Design the bed of a 300 mm linear slide: x from its idle end, y from the centreline, z from the mounting face. End blocks close it at x 0 and 442.

- Machine: M5 from below at x 41, 116, 216, 316, 416, y ±22.5; 5 mm pins at x 291 and 391, or 291 and 16; fence at y −26.7, 5 mm high.
- Two hardened tracks, 2.9 x 6.42 mm, 441 long, centred at z 12, backs at y ±19.2, pressed in.
- Carriage: underside at z 8; 32 mm wide up to z 19.8, then 29.4 mm up to z 23.5 and 31 mm above.
- End blocks: M4 at y ±22, z 5.5 and 16.3; 3 mm dowels at y ±15, z 4.25, within 0.05 mm.
- Side walls: feet at z 21.5, y 17.1 to 18.2, open inside up to z 23.3; they must not lean inward.

Width at most 60 mm. Worst load: 144 N m in roll, on ball rows 31 mm apart, which touch the tracks at 45°. 1,500 a year, indoors.

The section is constant over 442 mm, so I extrude it in 6063-T6 and machine only what locates or fastens something. The mounting face and side datum come first. The track seats are then cut from those two and broached, since a milled seat would scatter by more than the 0.02 mm press fit. A 0.3 mm lead-in starts the tracks.

In roll, the ball rows load the two tracks with about 144 / 0.031 = 4.65 kN each, one upward and one downward. At 45° the balls push outward just as hard, so each track bears 4.65 x 1.41 = 6.6 kN in all. Behind each seat stand 7.2 mm of metal, but only 0.8 mm at the M5 holes, which is the weak spot.

The channel is 33 mm wide with its floor at z 7.5, which leaves the carriage 0.5 mm to the channel's sides and floor. A 1 mm relief underneath makes the bed bear on two outer feet, so it can't rock on its middle.

A rib 1.2 mm thick rises to z 23 behind each wall's foot, with 0.2 mm of play. Its inner face, at y 15.7, clears the narrow part of the carriage by 1 mm. The pin at x 16 gets a 5 x 7 mm slot, which takes up error in pin spacing.

CAD program (build123d, mm):

```python
"""Base."""

from build123d import *

STROKE = 300
WIDTH = 54
LEAD_IN = 0.4
PITCH = {2: 0.4, 2.5: 0.45, 3: 0.5, 4: 0.7, 5: 0.8, 6: 1}
PRESS = -0.02
BASE_X, BASE_L, BASE_H = 9, STROKE + 142, 21.5
CHANNEL_Y, FLOOR_Z = 16.5, 7.5
RIB_Y, RIB_Z = (15.7, 16.9), (20.4, 23)  # backs the side wall's foot
FLANK_DEPTH, FLANK_Z, BASE_BEVEL = 0.6, (5, 16), 1
RELIEF_Y, RELIEF_H = 13, 1
DATUM_Y = 26.7
MOUNT_X = [x - BASE_X for x in (50, *range(125, STROKE + 126, 100))]
MOUNT_Y, MOUNT_D, MOUNT_TAP = 22.5, 4.4, 13
LOCATE_X, LOCATE_D, LOCATE_DEPTH = (400 - BASE_X, 300 - BASE_X), 5, 6
SLOT_X, SLOT_L = LOCATE_X[1] - (STROKE - 25), 7
END_SCREWS = [(s * 22, z) for s in (-1, 1) for z in (5.5, 16.3)]
END_TAP = 10
END_DOWELS = [(-15, 4.25), (15, 4.25)]
END_DOWEL_D = 3
END_DOWEL_IN = 6
BALL_Z = 12
RACE_Y = 16.3
RACE_T = 2.9
RACE_H = 6.4
SEAT_LEAD = 0.3
LOW = (Align.CENTER, Align.CENTER, Align.MIN)


def both_sides(half):
    """A whole outline from its right half, listed from bottom to top."""
    return [*half, *[(-y, z) for y, z in reversed(half)]]


def across(x, way=1):
    """The plane of an end face that looks along way; its coordinates are y and z, mirrored in y where it looks back."""
    return Plane((x, 0, 0), x_dir=(0, way, 0), z_dir=(way, 0, 0))


def turned(points):
    """A solid of revolution about Z from (radius, z) points."""
    with BuildPart() as p:
        with BuildSketch(Plane.XZ):
            Polygon(*points, align=None)
        revolve(axis=Axis.Z)
    return p.part


def bore(*steps, lead_in=0.0):
    """A hole that goes down from Z = 0 in steps of (diameter, depth)."""
    points, z = [(0, 0)], 0
    for d, depth in steps:
        points += [(d / 2 + lead_in, 0), (d / 2, -lead_in)] if lead_in and not z else [(d / 2, z)]
        z = -depth
        points.append((d / 2, z))
    return turned([*points, (0, z)])


def core_depth(m, depth):
    return depth + 3 * PITCH[m]


def tapped(m, depth):
    """A blind thread, with its core hole three pitches deeper."""
    return bore((m, depth), (m - PITCH[m], core_depth(m, depth)))


def cut(tool, plane, points):
    with Locations(plane), Locations(*points):
        add(tool, mode=Mode.SUBTRACT)


def base_outline(stock=0.0):
    """The base's section; stock is left under its feet and in the raceway seats."""
    w, b, (z0, z1), back = WIDTH / 2, BASE_BEVEL, FLANK_Z, RACE_Y + RACE_T - stock
    (inner, outer), (low, top), seat = RIB_Y, RIB_Z, RACE_H / 2 - stock
    mouth, throat = RACE_H / 2 + SEAT_LEAD, CHANNEL_Y + SEAT_LEAD + stock
    return both_sides([
        (RELIEF_Y, RELIEF_H), (RELIEF_Y + RELIEF_H + stock, -stock), (w - b - stock, -stock), (w, b), (w, z0), (w - FLANK_DEPTH, z0 + FLANK_DEPTH),
        (w - FLANK_DEPTH, z1 - FLANK_DEPTH), (w, z1), (w, BASE_H - b), (w - b, BASE_H), (outer, BASE_H), (outer, top), (inner, top), (inner, low + CHANNEL_Y - inner),
        (CHANNEL_Y, low), (CHANNEL_Y, BALL_Z + mouth), (throat, BALL_Z + seat), (back, BALL_Z + seat), (back, BALL_Z - seat), (throat, BALL_Z - seat),
        (CHANNEL_Y, BALL_Z - mouth), (CHANNEL_Y, FLOOR_Z)])


under = Plane((0, 0, 0), x_dir=(1, 0, 0), z_dir=(0, 0, -1))
with BuildPart() as p:
    with BuildSketch(Plane.YZ):
        Polygon(*base_outline(), align=None)
    extrude(amount=BASE_L)
    with Locations((BASE_L / 2, -DATUM_Y - 1, 0)):  # side datum
        Box(BASE_L, 2, FLANK_Z[0] + FLANK_DEPTH, align=LOW, mode=Mode.SUBTRACT)
    cut(bore((5, MOUNT_TAP), (MOUNT_D, BASE_H)), under, [(x, s * MOUNT_Y) for x in MOUNT_X for s in (-1, 1)])
    cut(bore((LOCATE_D, LOCATE_DEPTH), (LOCATE_D - 0.2, LOCATE_DEPTH + 0.6)), under, [(x, 0) for x in LOCATE_X])
    with BuildSketch(), Locations((SLOT_X, 0)):
        SlotOverall(SLOT_L, LOCATE_D)
    extrude(amount=LOCATE_DEPTH, mode=Mode.SUBTRACT)
    for end in (across(0, -1), across(BASE_L)):
        cut(tapped(4, END_TAP), end, END_SCREWS)
        cut(bore((END_DOWEL_D + PRESS, END_DOWEL_IN + 1), lead_in=LEAD_IN), end, END_DOWELS)

result = p.part
```
